A short toothed belt in a robot's wrist runs on two fixed pulleys, and an idler has to press on its back. This part holds the idler and lets a fitter set it. Two per robot, 800 a year.

The idler is a ball bearing, 17 x 30 x 7, with an inner ring 21 mm across. The belt is 9 mm wide and lies from 10 to 19 mm above the casting's floor. The floor has a single M4 thread, which takes a screw with a 12 mm washer. The idler must be able to move through 10 mm toward the belt, and stay where it is set. When the drive reverses hard, the belt pushes on it with about 130 N. Only the top is open to the fitter, and there is no room for a slide or a second screw.

With one screw and no slide, an eccentric gives the adjustment. The part is a round post whose screw hole is 5 mm off centre, so turning it round the screw carries the idler through 10 mm.

The lower part is 20 mm across and 11 high, which centres the 7 mm bearing on the belt; its shoulder touches only the inner ring. The 17 mm seat above ends 0.1 mm over the bearing, so the screw clamps the post, and the washer's overhang keeps the bearing on. The 4.5 mm hole leaves 1.25 mm of wall in that seat, so the offset can't grow much.

A 2.5 mm hole in the top takes a pin for turning the post. The belt's moment about the screw is at most 130 × 5 mm = 0.65 N·m. An M4 at 3 kN holds about 3,000 × 0.15 × 6 mm = 2.7 N·m by friction. It is turned from free-cutting steel.

CAD program (CadQuery, mm):

```python
"""Tensioner. An eccentric post: turned about its screw with a pin in the small hole, it presses the idler on the belt's back. Its foot stands on the casting's floor at z = -4, so heights here are 4 less than from the floor."""

import cadquery as cq

CLEAR = {3: 3.4, 4: 4.5, 5: 5.5, 6: 6.6, 8: 9, 10: 11}  # ISO 273 medium
FLANGE_THICK = 4
IDLER = (17, 30, 7)
ECCENTRIC = 5
BELT_WIDE, BELT_UP = 9, 6
IDLER_UP = BELT_UP + (BELT_WIDE - IDLER[2]) / 2
TENSIONER_TOP = IDLER_UP + IDLER[2] + 0.1
edge = 0.3

foot = (
    cq.Workplane("XY", origin=(0, 0, -FLANGE_THICK))
    .circle(20 / 2)
    .extrude(FLANGE_THICK + IDLER_UP)
    .faces("|Z")
    .edges()
    .chamfer(edge)
)
post = (
    cq.Workplane("XY", origin=(0, 0, IDLER_UP))
    .circle(IDLER[0] / 2)
    .extrude(TENSIONER_TOP - IDLER_UP)
    .faces(">Z")
    .edges()
    .chamfer(edge)
)

result = (
    foot.union(post)
    .faces(">Z")
    .workplane(origin=(0, 0, TENSIONER_TOP))
    .pushPoints([(ECCENTRIC, 0)])
    .hole(CLEAR[4], TENSIONER_TOP + FLANGE_THICK + 1)
    .faces(">Z")
    .workplane(origin=(0, 0, TENSIONER_TOP))
    .pushPoints([(-5, 0)])
    .hole(2.5, 5)
)
```
